- Leads 1.75 mm filament from two feed rollers into a printer's hot end, so that it can't buckle sideways.
- Datum: the filament's line; z up from the lower end of this part's seat.
- Rollers: radius 8.7 mm, axes 9 mm left and right of the line, at z = 18.
- It sits in a 5 mm bore in the feeder's body, which widens at z = 4. It goes in from below, through an M8 thread.
- A threaded stud below clamps it at z = 0; the stud's own bore is 2 mm, with a 90° funnel to a 3 mm mouth at z = 0.
- Filament push: up to about 70 N. Some filaments hold glass or carbon fibre.
- 150 a year.

The free length under the rollers is where soft filament escapes, so the nose goes as far up between them as it can. It ends at z = 11.5. There the rollers' surfaces are 3.2 mm from the line, and the 4.95 mm stem leaves them 0.74 mm each side.

I turn it in one piece from 303 stainless, which resists filled filament better than brass or aluminium and cuts cleanly.

The bore is 2 mm, the same as in the stud below. The stud's 3 mm mouth takes up the play in its thread, so no edge catches the tip on its way down. A 90° funnel with a 4 mm mouth catches filament that leaves the rollers off centre, and still leaves a wall of almost 0.5 mm at the rim.

The foot is a flange 6.5 mm across and 4 mm high. It passes the core of the M8 thread, yet can't enter the 5 mm bore, so the stud clamps it without another fastener.

The model, in OpenSCAD:

```openscad
// Filament guide. Its nose stands up between the rollers; the threaded stud below holds its flange in the body.
// Here z is measured from the nozzle's tip: the brief's z = 0 lies at 68.

$fn = 96;

FILAMENT_BORE = 2;
SINK_ZS = [28, 60];
SINK_STUD = 8;
FEED_Z = 86;
GUIDE_D = 5;
GUIDE_PLAY = 0.05;
GUIDE_FLANGE = [6.5, 4];
GUIDE_TOP = FEED_Z - 6.5;
GUIDE_MOUTH = 4;
eps = 0.01;

// A 90 degree lead-in to the filament's bore.
module funnel(mouth, top) {
    translate([0, 0, top - mouth / 2])
        cylinder(h = mouth / 2 + eps, r1 = 0, r2 = mouth / 2 + eps);
}

low = SINK_ZS[1] + SINK_STUD;

difference() {
    translate([0, 0, low]) {
        cylinder(d = GUIDE_FLANGE[0], h = GUIDE_FLANGE[1]);
        cylinder(d = GUIDE_D - GUIDE_PLAY, h = GUIDE_TOP - low);
    }
    translate([0, 0, low - eps])
        cylinder(d = FILAMENT_BORE, h = GUIDE_TOP - low + 2 * eps);
    funnel(GUIDE_MOUTH, GUIDE_TOP);
}
```
